To protect slides, a microscope's user can limit how far the coarse focus turns. This ring sits behind the left knob and is clamped at any angle.

- Datum: the arm's side face on the knob's axis, outward positive.
- It turns on a fixed bush, 19.96 mm across and 11 mm long.
- The knob's hub, 44 mm across, turns with its face at +11 mm. A 3 mm pin in it, 14 mm from the axis, reaches back to +8.4 mm.
- The ring carries a 3 x 8 mm grooved pin that meets the hub's pin.
- An M3 thumb screw with 15.5 mm of thread points at the axis at +5.3 mm and clamps on the bush.
- A 1 mm sheet cover lies on the arm from 14 mm off the axis.
- The knob's rim starts at +10 mm and is 55 mm across inside.
- Worst torque at the stop: 1 N m.
- Wiped with 70% ethanol.
- 4,000 a year.

Everything here is round except two holes, so the ring is turned from 6061-T6 bar, then drilled and anodised.

The sheet cover decides the inner side. A 24 mm boss touches the arm inside the cover's edge and lifts the 48 mm flange 1.5 mm, which leaves 0.5 mm over the sheet. The flange also passes inside the knob's 55 mm rim.

The outer side has a 40 mm recess with its floor at +8 mm, where the two pins meet. The ring's pin stands 2.5 mm out of the floor and overlaps the hub's by 2.1 mm. At 1 N m it takes 1,000 / 14 = 71 N. It sits 5.5 mm deep, so its seat sees on average 71 / (3 x 5.5) = 4.3 MPa.

The rim round the recess ends 0.2 mm from the hub. The hub therefore keeps the ring on its bush, and no clip is needed.

The M3 thread runs 14 mm from the outside to the bore. It lies 38° round from the pin, so the two holes don't meet.

The part in CadQuery (millimetres):

```python
"""Stop ring. Z is the knob's axis, outward positive, measured from the arm's middle: the arm's side face, the brief's datum, is at z = 25."""

from math import cos, degrees, radians, sin
import cadquery as cq

MODULE = 0.5


def polar(r, angle, *z):
    return (r * cos(radians(angle)), r * sin(radians(angle)), *z)


ARM_HALF = 25
COVER_T = 1
COVER_ROOM = COVER_T + 0.5
FOCUS_TEETH = 23
FOCUS_RANGE = (-15.5, 14.5)
FOCUS_R = MODULE * FOCUS_TEETH / 2
SMALL = 12
LARGE = 44
GEAR_SPAN = MODULE * (SMALL + LARGE) / 2
STOP_PIN_ANGLE = degrees(3 / GEAR_SPAN)
STOP_ANGLE = degrees(FOCUS_RANGE[1] / FOCUS_R) + STOP_PIN_ANGLE

ring = (
    cq.Workplane("XZ")
    .polyline([
        (10, ARM_HALF),
        (12, ARM_HALF),
        (12, ARM_HALF + COVER_ROOM),
        (24, ARM_HALF + COVER_ROOM),
        (24, 35.3),
        (23.5, 35.8),
        (20, 35.8),
        (20, 33),
        (10, 33),
    ])
    .close()
    .revolve(360, (0, 0, 0), (0, 1, 0))
)

# Reamed seat of the stop pin, 3 mm, through the web
STOP_SEAT = (
    cq.Workplane("XY", origin=(0, 0, ARM_HALF))
    .moveTo(*polar(GEAR_SPAN, STOP_ANGLE))
    .circle(3 / 2)
    .extrude(9)
)

# M3 thread from the rim into the bore, begun 1 mm outside the rim
STOP_TAP = (
    cq.Workplane(cq.Plane(origin=polar(24 + 1, 195, 30.3), xDir=(0, 0, 1), normal=polar(-1, 195, 0)))
    .circle(3 / 2)
    .extrude(15 + 1)
)

result = ring.cut(STOP_SEAT).cut(STOP_TAP)
```
